A small camera finds weld spots for a probe on a robot's arm. It hangs from the arm on two pivots and is aimed once, by hand; this part joins the pivots.

- Each pivot is an M6 thread in the flat side of a foot, with a lug of 8 mm radius. Both flats lie in one plane.
- Datum: the fixed pivot. The camera's pivot belongs 24 mm ahead of it and 21 mm below.
- Screws M6 × 16 with 1.6 mm washers; at least 8 mm must be in the thread.
- The camera and its foot weigh 0.4 kg, centred 56 mm ahead of the fixed pivot.
- Once the screws are tight, nothing may slip as the arm moves. Both joints must turn freely while they are loose.
- 100 a year.

The two pivots are √(24² + 21²) = 32 mm apart, so a flat bar with two holes does the job. It is laser-cut from S235 plate, drilled and tumbled.

At 6 mm thick it leaves 16 − 6 − 1.6 = 8.4 mm of screw in each foot. The ends are rounded to a radius of 9 mm around the pivots, which covers the feet's 8 mm lugs and lets the link swing without a corner standing out. The 6.6 mm holes let it turn while the screws are loose.

Friction holds the aim. An M6 screw at 10 N·m clamps with roughly 8 kN, and on a mean radius of about 5 mm that resists some 5 N·m. The camera's weight asks for 0.4 × 9.81 × 0.056 = 0.2 N·m, which leaves plenty for the arm's jolts.

CAD program (OpenSCAD, mm):

```openscad
// Camera link.

$fn = 96;

CLEAR_6 = 6.6;  // ISO 273, medium
PLATE = 6;
LINK_LONG = 32;
LINK_R = 9;
eps = 1;

module at_pivots() {
    for (x = [0, LINK_LONG])
        translate([x, 0, 0])
            children();
}

difference() {
    linear_extrude(PLATE)
        hull()
            at_pivots() circle(LINK_R);

    // pivot holes
    at_pivots()
        translate([0, 0, -eps])
            cylinder(d = CLEAR_6, h = PLATE + 2 * eps);
}
```
